This is the outer side skin of a low warehouse carrier. Datum is the floor under its middle; x runs forward, y outward. End covers meet it at x ±390 with their outer face at y 425, from 30 to 256 mm high, under a 20 mm bevel at 45°. Give them a seam of about 3 mm. The frame's top flange lies 254 mm high, from y 368 to 402, with M5 threads at y 383 and x ±40, ±245, ±335 and ±420; lids screw down over it. Under the base plate, 32 mm above the floor, shoulder screws stay in place at y 388, x ±200 and ±350, with 7 mm shoulders and a 2.5 mm gap. A 200 mm wheel turns at x 0, between y 340 and 390. Fitters take the panel off with the carrier standing on the floor. It gets knocks from trolleys. 600 a year.

Nobody can reach screws under a standing carrier, so the panel slides on sideways. Its lower lip has four slots, 8.5 mm wide and open inward, that pass round the shoulder screws. The upper edge lies on the frame's flange, where the lids' own screws hold it through eight holes. The section needs three bends: 90° at the foot and two of 45° for the bevel. I choose 2 mm DC01, laser-cut and powder-coated; it bends tightly and takes a knock with a dent, not a crack. It also fits the 2.5 mm gap under the screw heads, with 0.5 to spare. The panel is 777 mm long, which leaves half of each 3 mm seam. Tongues at the ends run on under the neighbouring skin, at the top to x ±435 and at the foot to ±410, and keep the seams level. The lip is cut back to y 402 over 200 mm for the wheel.

CAD program (build123d, mm):

```python
"""Side panel."""

import math
from build123d import *

def corners(x, y):
    return [(x, y), (-x, y), (-x, -y), (x, -y)]


SHEET = 2
CLEAR = {3: 3.4, 4: 4.5, 5: 5.5, 6: 6.6, 8: 9, 10: 11}  # ISO 273 medium
WIDTH = 850
SKIN_LOW, SKIN_HIGH, BEVEL = 30, 256, 20
SEAM, SEAM_GAP = 390, 3
COVER_WALL = 4
TOP_Y = 383
FLANGE_W = 34
MIDDLE_TOP_SCREWS = corners(245, TOP_Y) + corners(335, TOP_Y)
MIDDLE_TOP_SCREWS += corners(40, TOP_Y)  # beside the joint of the middle top's halves
LAP_X = 420
PANEL_SCREWS = corners(200, 388) + corners(350, 388)
STUD_SLOT = 8.5
PANEL_TONGUE = (20, 24)
BASE_Z = SKIN_LOW + SHEET
FRAME_TOP = SKIN_HIGH - SHEET
FRAME_Y = 402
FRAME_END = 435
WHEEL_D = 200


def level(z):
    return Plane.XY.offset(z)


def blind(points, diameter, depth, plane):
    with Locations([plane * Pos(x, y) for x, y in points]):
        Cylinder(diameter / 2, depth, align=(Align.CENTER, Align.CENTER, Align.MAX), mode=Mode.SUBTRACT)


def block(length, width, low, high, at=(0, 0), mode=Mode.ADD):
    with Locations((*at, (low + high) / 2)):
        Box(length, width, high - low, mode=mode)


def bent(path, thick=SHEET, radius=None):
    """The section of a sheet bent along a centre line; the inside radius is one thickness unless given."""
    with BuildSketch() as section:
        with BuildLine():
            FilletPolyline(*path, radius=(radius or thick) + thick / 2)
        trace(line_width=thick)
    return section.sketch


def knee(inset):
    """Where the bevel begins, that far inside the skin."""
    return SKIN_HIGH - BEVEL - inset * math.tan(math.radians(22.5))


def shoulder_path(skin, inset, low, reach):
    """The centre line of a sheet that follows wall and bevel, and then lies under the top cover."""
    middle, top = inset + SHEET / 2, SKIN_HIGH - SHEET / 2
    return [(skin - middle, low), (skin - middle, knee(middle)), (skin - middle - top + knee(middle), top), (reach, top)]


inner, low, lip = FRAME_Y - FLANGE_W, SKIN_LOW + SHEET / 2, 10
reach, wide = SEAM + PANEL_TONGUE[0], PANEL_TONGUE[1]
with BuildPart() as panel:
    extrude(Plane.YZ * bent([(PANEL_SCREWS[0][1] - lip, low), *shoulder_path(WIDTH / 2, 0, low, inner)]), SEAM - SEAM_GAP / 2, both=True)
    block(2 * FRAME_END, 2 * (TOP_Y - inner) - 4, FRAME_TOP, SKIN_HIGH, at=(0, TOP_Y - 2))  # tongues under the end tops
    block(2 * reach, wide, SKIN_LOW, BASE_Z, at=(0, WIDTH / 2 - COVER_WALL - SHEET - wide / 2))  # tongues that the end covers hold in
    block(WHEEL_D, 2 * FRAME_Y, SKIN_LOW, BASE_Z, mode=Mode.SUBTRACT)
    blind(MIDDLE_TOP_SCREWS + corners(LAP_X, TOP_Y), CLEAR[5], SHEET, level(SKIN_HIGH))
    with BuildSketch(level(SKIN_LOW)):
        with Locations([(x, y - lip) for x, y in PANEL_SCREWS if y > 0]):
            SlotCenterToCenter(2 * lip, STUD_SLOT, rotation=90)
    extrude(amount=SHEET, mode=Mode.SUBTRACT)

result = panel.part
```
